An iron ballast block of 0.2 kg, 41 × 68 mm and up to 22 mm thick, sits under water inside a pool cleaner's side cover and must neither rust nor rattle. This piece seals it and holds it still. From the block's surface, the cover's flank is 1.6 mm away on the outside, and the body tube, a cylinder of about 34 mm radius, is 2.1 mm away on the inside. Round its edges the cover has ribs that stand 1.4 mm off the iron, at stations 80 and 108 mm along the tube and at 12 and 22 mm below its axis; the block runs from station 59 to 127. The head jerks up to eight times a second in chlorinated water. We need 50,000 a year for this side.

Sealing and cushioning in one piece calls for a soft skin with no joint, so TPU is moulded straight over the iron. It is 1.6 mm thick and fills the space to the flank. The cover's ribs leave only 1.4 mm, so they squeeze the skin by 0.2 mm and grip the block at its edges.

Towards the tube the skin stops 0.5 mm short, because a full face of contact would need too much force to close. Two ribs, 1.6 mm thick and in line with the cover's ribs at stations 80 and 108, bridge that gap and press 0.2 mm into the tube's space. They hold the block down in its pocket.

The iron has to be held in the mould by pins, which leave two 2.5 mm holes in each broad face. Each hole is closed with a drop of polyurethane. These four drops are the weak point of the seal.

The model, in FreeCAD:

```python
"""Right jacket. Soft watertight skin, moulded over the weight; two ribs press on the body tube and hold it down in the cheek's pocket."""

import math
import FreeCAD as App
import Part
from FreeCAD import Vector

LEAN = 45
AXIS_Y = -10
FLANGE_Z = 28
WALL = 2.5
BODY_D, BODY_TAPER = 64, 0.04
CHEEK_X, CHEEK_FLARE = 35, 0.26
CHEEK_BEVEL_X = (46, 59)
CHEEK_SCOOP, CHEEK_SCOOP_R = (76, 101, 27), 60  # the ball that hollows the rear edge of the flank
WEIGHT = [(-8, 59), (26, 59), (33, 127), (16, 127), (-8, 102)]
WEIGHT_X, WEIGHT_PARTING_X, WEIGHT_CORNER_R = 28, 36.8, 4
JACKET, JACKET_PLAY, JACKET_CRUSH = 1.6, 0.5, 0.2  # its wall, its room from the body tube, and what the ribs are squeezed by
JACKET_PINS, JACKET_PIN_D = [(8, 70), (20, 100)], 2.5
POCKET_RIBS_S = (80, 108)
NUT_S = (152, 218)
AXIS = App.Placement(Vector(0, AXIS_Y, FLANGE_Z), App.Rotation(Vector(1, 0, 0), LEAN - 90))


def body_r(s):
    """Outer radius of the body tube."""
    return (BODY_D + BODY_TAPER * s) / 2


def inset(points, by):
    """A clockwise polygon with each side moved in by its own distance."""
    sides = []
    for a, b, d in zip(points, points[1:] + points[:1], by):
        length = math.dist(a, b)
        nx, ny = (b[1] - a[1]) / length, (a[0] - b[0]) / length
        sides.append((nx, ny, nx * a[0] + ny * a[1] + d))
    return [((c * w - f * v) / (u * w - t * v), (u * f - t * c) / (u * w - t * v))
            for (u, v, c), (t, w, f) in zip(sides[-1:] + sides[:-1], sides)]


def cheek_flank(wall):
    """The space beyond the flaring side of the right cheek, moved in by a wall."""
    space = Part.makeBox(400, 400, 100, Vector(-200, -200, -wall))
    flank = App.Placement(Vector(CHEEK_X, 0, FLANGE_Z), App.Rotation(Vector(0, 0, 1), Vector(1, 0, -CHEEK_FLARE)))
    return space.transformed(flank.toMatrix())


def cheek_scoop(wall):
    """The ball that hollows the rear edge of the right cheek, grown by a wall."""
    return Part.makeSphere(CHEEK_SCOOP_R + wall, Vector(*CHEEK_SCOOP))


def tube_room(gap):
    """The body tube, along its own axis, with a gap round it."""
    tube = Part.makeCone(body_r(-BODY_D) + gap, body_r(NUT_S[0]) + gap, NUT_S[0] + BODY_D, Vector(0, 0, -BODY_D))
    return tube.rotated(Vector(0, 0, 0), Vector(0, 0, 1), 180)  # the seam faces away from the weight


def weight_outline(x, skin):
    """The rounded outline of the right weight under a skin, at x."""
    radius = WEIGHT_CORNER_R + skin
    centres = [Vector(x, y, z) for y, z in inset(WEIGHT[::-1], [WEIGHT_CORNER_R] * len(WEIGHT))]
    normals = [Vector(1, 0, 0).cross(b - a).normalize() for a, b in zip(centres, centres[1:] + centres[:1])]
    corners = []
    for centre, n0, n1 in zip(centres, normals[-1:] + normals[:-1], normals):
        middle = (n0 + n1).normalize()
        corners.append((centre + n0 * radius, centre + middle * radius, centre + n1 * radius))
    edges = []
    for corner, following in zip(corners, corners[1:] + corners[:1]):
        edges.append(Part.Arc(*corner).toShape())
        edges.append(Part.LineSegment(corner[2], following[0]).toShape())
    return Part.Wire(edges)


def weight_blank(skin):
    """The outline of the right weight under a skin, drafted both ways from its parting."""
    sections = []
    for x in (WEIGHT_X - skin, WEIGHT_PARTING_X, CHEEK_BEVEL_X[1] + 1):
        draft = abs(x - WEIGHT_PARTING_X) * math.tan(math.radians(1.5))
        sections.append(weight_outline(x, skin - draft))
    return Part.makeLoft(sections, True, True)


def weight_form(skin, gap):
    """The right weight under a skin, between the cheek's flank and a gap round the body tube."""
    back = WALL + JACKET - skin
    to_axis = AXIS.inverse().toMatrix()
    form = weight_blank(skin)
    form = form.cut(cheek_flank(back).transformed(to_axis))
    form = form.cut(cheek_scoop(back + 0.3).transformed(to_axis))
    form = form.cut(tube_room(gap))
    return form.removeSplitter()


def make_right_weight():
    """Iron ballast, galvanised and then sealed in its jacket."""
    return weight_form(0, JACKET_PLAY + JACKET)


rib_form = weight_form(JACKET / 2, -JACKET_CRUSH)
jacket = weight_form(JACKET, JACKET_PLAY)
for s in POCKET_RIBS_S:
    slab = Part.makeBox(2 * BODY_D, 2 * BODY_D, JACKET, Vector(-BODY_D, -BODY_D, s - JACKET / 2))
    jacket = jacket.fuse(rib_form.common(slab))
jacket = jacket.removeSplitter().cut(make_right_weight())
for y, z in JACKET_PINS:  # left by the pins that hold the weight in the mould; a drop of polyurethane seals each
    jacket = jacket.cut(Part.makeCylinder(JACKET_PIN_D / 2, BODY_D, Vector(0, y, z), Vector(1, 0, 0)))

result = jacket.removeSplitter()
Part.show(result)
```
